An air cylinder pushes bottles sideways off a conveyor, and needs a support on the conveyor's rear side. Datum is the bed's rear face and the belt's top. The bed's face is flat from 10 to 30 mm below the belt's top, and a guide rail, flush with it, passes at 119 to 151 mm up. In front of the support the rail dips to 61 mm up, in a loop round a pusher finger; the loop's gap is 29 mm wide, and its middle lies 13 mm to one side of the cylinder's. The cylinder is 56 mm wide and 300 mm long; its underside lies 169 mm up and its front 35 mm back, with four screws M4 at 50 and 130 mm back, 47 mm apart. In a jam it pushes back with 240 N, 14 mm above its underside. A valve block hangs on the rear, with M4 screws 10 and 110 mm up. Drawn back, the pusher's fingers stand 0.5 mm in front of the datum face, and they reach down to 75 mm up. One per machine, 50 a year.

Fingers that stand half a millimetre away leave no room for ribs or screw heads in front, so the support is a smooth L, welded to the bed and, at its side edges only, to the rail. It's laser-cut from 7.9 mm stainless 304 and folded once, with a 15 mm inner radius. Such a fold can be 1° out, which is 1.6 mm over the 94 mm that the fingers hang below the shelf, so they could touch the support. At assembly, shims under the cylinder's front screws tip the fingers forward until they stand clear.

The jam load sets the thickness. If the bed alone held it, 240 N at 193 mm would give 46 N m; a section 58 mm wide has 58 x 7.94² / 6 = 609 mm³, so the stress is 76 MPa. The weld to the rail lowers that further.

The width of 58 mm is the cylinder's plus 1 mm a side. The shelf reaches 140 mm back, just past the rear screws, and the rest of the cylinder overhangs. At this thickness the plate takes M4 threads directly, four for the cylinder and two for the valve block, so no nuts are needed.

CAD program (build123d, mm):

```python
"""Pusher console."""

from typing import NamedTuple
from build123d import *

p5 = 7.94
inch = 25.4
thick_r = 6
PITCH = {3: 0.5, 4: 0.7, 5: 0.8, 6: 1, 8: 1.25, 10: 1.5, 12: 1.75}  # ISO 261 coarse
bed_w = 120.65
bed_h = 31.75
band_t = 1.2
liner_t = 3
lane_y = 1440
lane_z = 1410
tine_gap = 0.5
pusher_y, pusher_z = lane_y + bed_w / 2 - tine_gap, 1593
cylinder_w = 56
cylinder_h = 28
yoke_t = 10
cylinder_screws = [(x, y) for x in (-23.5, 23.5) for y in (15, 95)]
cylinder_y = pusher_y + inch + yoke_t
console_l, console_t, console_r = 140, p5, 15
terminal_z = 1470
terminal_pitch = 100
FRONT = (0, -1, 0)
DOWN = (0, 0, -1)
HANG = (Align.CENTER, Align.CENTER, Align.MAX)
BOTH = (1, -1)


class Drilling(NamedTuple):
    """A hole: its mouth, the way into the piece, and what is done to it."""
    at: tuple
    way: tuple
    d: float
    depth: float
    blind: bool = False
    tap: float = 0
    pitch: float = 0
    thread: float = 0
    sink: float = 0
    seat: tuple = (0, 0)
    reamed: bool = False


def tapped(spots, way, m, length, blind=False, pitch=0):
    pitch = pitch or PITCH[m]
    return [Drilling(at, way, round(m - pitch, 1), length + 3 * pitch * blind, blind, m, pitch, length) for at in spots]


def on(origin, z_dir, x_dir=None):
    return Plane(origin, x_dir=x_dir, z_dir=z_dir).location


def cut_holes(holes):
    """Cuts the holes into the part that is being built, like ones together."""
    for kind in dict.fromkeys(h._replace(at=None, way=None) for h in holes):
        with Locations(*[on(h.at, -Vector(h.way)) for h in holes if h._replace(at=None, way=None) == kind]):
            Cylinder(kind.d / 2, kind.depth, align=HANG, mode=Mode.SUBTRACT)
            if kind.tap:
                Cylinder(kind.tap / 2, kind.thread, align=HANG, mode=Mode.SUBTRACT)
            if kind.sink:
                Cone(kind.d / 2, kind.sink / 2, (kind.sink - kind.d) / 2, align=HANG, mode=Mode.SUBTRACT)
            if kind.seat[0]:
                Cylinder(kind.seat[0] / 2, kind.seat[1], align=HANG, mode=Mode.SUBTRACT)


class Fold(NamedTuple):
    """Folded sheet seen along its bends: the corners of its middle line in a plane, its thickness and inner radius."""
    plane: Plane
    corners: list
    t: float
    r: float


def folded(fold):
    with BuildSketch(fold.plane) as sketch:
        with BuildLine():
            FilletPolyline(*fold.corners, radius=fold.r + fold.t / 2)
        trace(line_width=fold.t)
    return sketch.sketch


plate_low = -band_t - liner_t - bed_h
console_top = pusher_z - cylinder_h / 2 - lane_z
console_fold = Fold(Plane.YZ, [(console_t / 2, plate_low + thick_r), (console_t / 2, console_top - console_t / 2), (console_l, console_top - console_t / 2)], console_t, console_r)
console_y = lane_y + bed_w / 2
console_holes = (tapped([(x, cylinder_y + y - console_y, console_top) for x, y in cylinder_screws], DOWN, 4, console_t)
                 + tapped([(0, console_t, terminal_z - lane_z + s * terminal_pitch / 2) for s in BOTH], FRONT, 4, console_t))

with BuildPart() as console:
    extrude(folded(console_fold), cylinder_w / 2 + 1, both=True)
    cut_holes(console_holes)

result = console.part
```
